- The low route of a bead maze. It keeps six sliders together in the middle until a child lifts them out.
- Datum: floor, on the toy's centre line.
- Clamp board, z = 12.5 to 24.5, with 4.8 mm through holes at (±100, 0). Below it, a base board has 4.8 mm seats on the same axes, down to z = 3. The wire is lowered through the clamp board from above; the base board then comes up over its ends.
- A taller wire crosses overhead: axis at z = 291 above (28.8, 28.8) and (−28.8, −28.8), and 284 at the centre. Leaves hang 51 mm from it and should meet this wire with no more than their tips.
- Between z = 105 and 240 the taller wires' axes stay at least 84 mm from the centre line on both diagonals.
- Longest slider bore: 12 mm wide, 30 mm long. Leaves hang 51 mm below this wire too.
- A child may pull 90 N in any direction or press 134 N down at the top; nothing may come out.
- Indoors, mouthed. 100,000 a year.

Both ends drop into plain holes, so the legs stay straight and upright from z = 4 to 174. Hard-drawn C45 wire of 4.5 mm, with up to 0.12 mm of powder coat a side, fits the 4.8 mm holes. The ends have 0.5 mm chamfers to find them.

Between the legs are only three bends, each a half circle: an arch of 72 mm radius, a U of 64 mm and a second arch. The bender turns the wire between them, so each arch swings from its leg to the far side of the centre line.

The arches peak at 246 mm, about 43 mm from the wire overhead, so a leaf up there touches with its last 10 mm. The U's floor at 110 mm gathers the sliders and lets a leaf hang clear of the board.

Glue in the upper hole carries 90 / (π × 4.5 × 12) = 0.5 MPa, even on one leg. I estimate that a side pull above about 55 N bends the wire for good.

The part in CadQuery (millimetres):

```python
"""Loop wire."""

import math

import cadquery as cq

WIRE_D, WIRE_CHAMFER = 4.5, 0.5
LOOP_LEG, LOOP_KNEE, LOOP_R, LOOP_TURN = 100, 174, 64, 122
LEG_Z = 4

UP, DOWN = cq.Vector(0, 0, 1), cq.Vector(0, 0, -1)


def loop_path():
    """Centre line of the loop wire, with its U in the xz plane.

    On the toy it is turned by LOOP_TURN about z, which brings the legs to the holes at (±100, 0).
    """
    turn = math.radians(180 - LOOP_TURN)
    x, y = LOOP_LEG * math.cos(turn), LOOP_LEG * math.sin(turn)
    foot, knee = cq.Vector(x, y, LEG_Z), cq.Vector(x, y, LOOP_KNEE)
    u_start, u_end = cq.Vector(-LOOP_R, 0, LOOP_KNEE), cq.Vector(LOOP_R, 0, LOOP_KNEE)
    far_knee, far_foot = cq.Vector(-x, -y, LOOP_KNEE), cq.Vector(-x, -y, LEG_Z)
    return cq.Wire.assembleEdges(
        [
            cq.Edge.makeLine(foot, knee),
            cq.Edge.makeTangentArc(knee, UP, u_start),
            cq.Edge.makeTangentArc(u_start, DOWN, u_end),
            cq.Edge.makeTangentArc(u_end, UP, far_knee),
            cq.Edge.makeLine(far_knee, far_foot),
        ]
    )


LOOP_PATH = loop_path()

wire = (
    cq.Workplane("XY", origin=LOOP_PATH.startPoint().toTuple())
    .circle(WIRE_D / 2)
    .sweep(LOOP_PATH)
    .faces("%PLANE")
    .edges()
    .chamfer(WIRE_CHAMFER)
)

result = wire
```
